Design the waste bucket of a commode chair. Heights are from the top of the two rails that carry it.

- The rails' inner edges are tangent to a circle of 133.9 mm radius; each rail is 15 mm wide. The bucket drops in from above, must centre itself, and may go in any way round.
- The seat closes over it: its underside is 18 mm up, and an oval skirt, 206 × 246 mm, hangs down to 7.7 mm.
- At least 5 litres.
- A 4 mm wire handle swings on two opposite pivots outside the tub. Its ends point inward and carry heads 6.5 mm across. It must go on without tools.
- Nothing on the wet side may trap dirt or leak.
- Loads: about 65 N when lifted full; up to 275 N down on the rim if the seat sags.
- Quantity: 20,000 yearly.

A round, tapered tub meets most of this: it fits any way round, finds its own centre and rinses clean. I mould it in polypropylene with 2 mm walls, fed at the middle of the base. The 11 degree taper frees it from the tool, and a 13 mm radius inside the heel leaves no corner to scrub.

It is 150 mm deep, with inside radii of 133 mm at the top and 104 mm at the bottom, which makes 6.5 litres to the brim.

The rim turns out and down 10 mm to a radius of 144 mm. Its lower edge stands on the rails, and the fold stiffens the mouth. The top then lies 10 mm above the rails, 8 mm under the seat, with the seat's skirt just inside the mouth.

The handle's keyholes go through this outer skirt only, so the tub itself has no hole. Each is 4.6 mm round with a 3.3 mm slot below, which the wire snaps through from underneath.

The model, in FreeCAD:

```python
"""Bucket, from its underside; the top of the rails lies at z = 140."""

from math import radians, tan
import FreeCAD as App
import Part
from FreeCAD import Vector

BUCKET_R = 135
BUCKET_DEEP = 150
BUCKET_TAPER = 11
BUCKET_HEEL = 15
BUCKET_WALL = 2
RIM_R, RIM_H = 144, 10
HOOK_Z, HOOK_HOLE, HOOK_SLOT = BUCKET_DEEP - 5.5, 4.6, 3.3  # keyholes in the rim's skirt, which the handle snaps into from below
DRAFT = 1.5
SIDES = (-1, 1)


def keyhole():
    """In the bucket's rim, seen along x, with a lead-in from below."""
    x, length = -2 * BUCKET_WALL, 4 * BUCKET_WALL
    slot = Part.makeBox(length, HOOK_SLOT, RIM_H / 2, Vector(x, -HOOK_SLOT / 2, HOOK_Z - RIM_H / 2))
    top = HOOK_Z - HOOK_HOLE / 2
    wide = (HOOK_SLOT + 2) / 2
    narrow = wide - 3 / tan(radians(70))
    points = [(-wide, top - 3), (wide, top - 3), (narrow, top), (-narrow, top), (-wide, top - 3)]
    lead_in = Part.Face(Part.makePolygon([Vector(x, y, z) for y, z in points])).extrude(Vector(length, 0, 0))
    eye = Part.makeCylinder(HOOK_HOLE / 2, length, Vector(x, 0, HOOK_Z), Vector(1, 0, 0))
    return slot.fuse(lead_in).fuse(eye).removeSplitter()


slope, lean, foot, hole = tan(radians(BUCKET_TAPER)), tan(radians(2 * DRAFT)), BUCKET_DEEP - RIM_H, keyhole()
t, under = BUCKET_WALL, BUCKET_DEEP - BUCKET_WALL
outer = [(BUCKET_R - BUCKET_DEEP * slope, 0), (BUCKET_R - t * slope, under), (RIM_R - t - (RIM_H - t) * lean, under)]
inner = [(RIM_R - RIM_H * lean, BUCKET_DEEP), (BUCKET_R - t, BUCKET_DEEP), (BUCKET_R - t - under * slope, t)]
points = [(0, 0), *outer, (RIM_R - t, foot), (RIM_R, foot), *inner, (0, t), (0, 0)]
half = Part.Face(Part.makePolygon([Vector(x, 0, z) for x, z in points]))

bucket = half.revolve(Vector(0, 0, 0), Vector(0, 0, 1), 360)
for (x, z), radius in zip(outer + inner, (BUCKET_HEEL, 0.6, 0.6, t + 0.6, t + 0.6, BUCKET_HEEL - t)):
    corner = Vector(x, 0, z)
    edges = [
        e for e in bucket.Edges
        if len(e.Vertexes) == 1 and e.Vertexes[0].Point.distanceToPoint(corner) < 0.001
    ]
    bucket = bucket.makeFillet(radius, edges)
for s in SIDES:
    bucket = bucket.cut(hole.translated(Vector(s * RIM_R, 0, 0)))

result = bucket.removeSplitter()
Part.show(result)
```
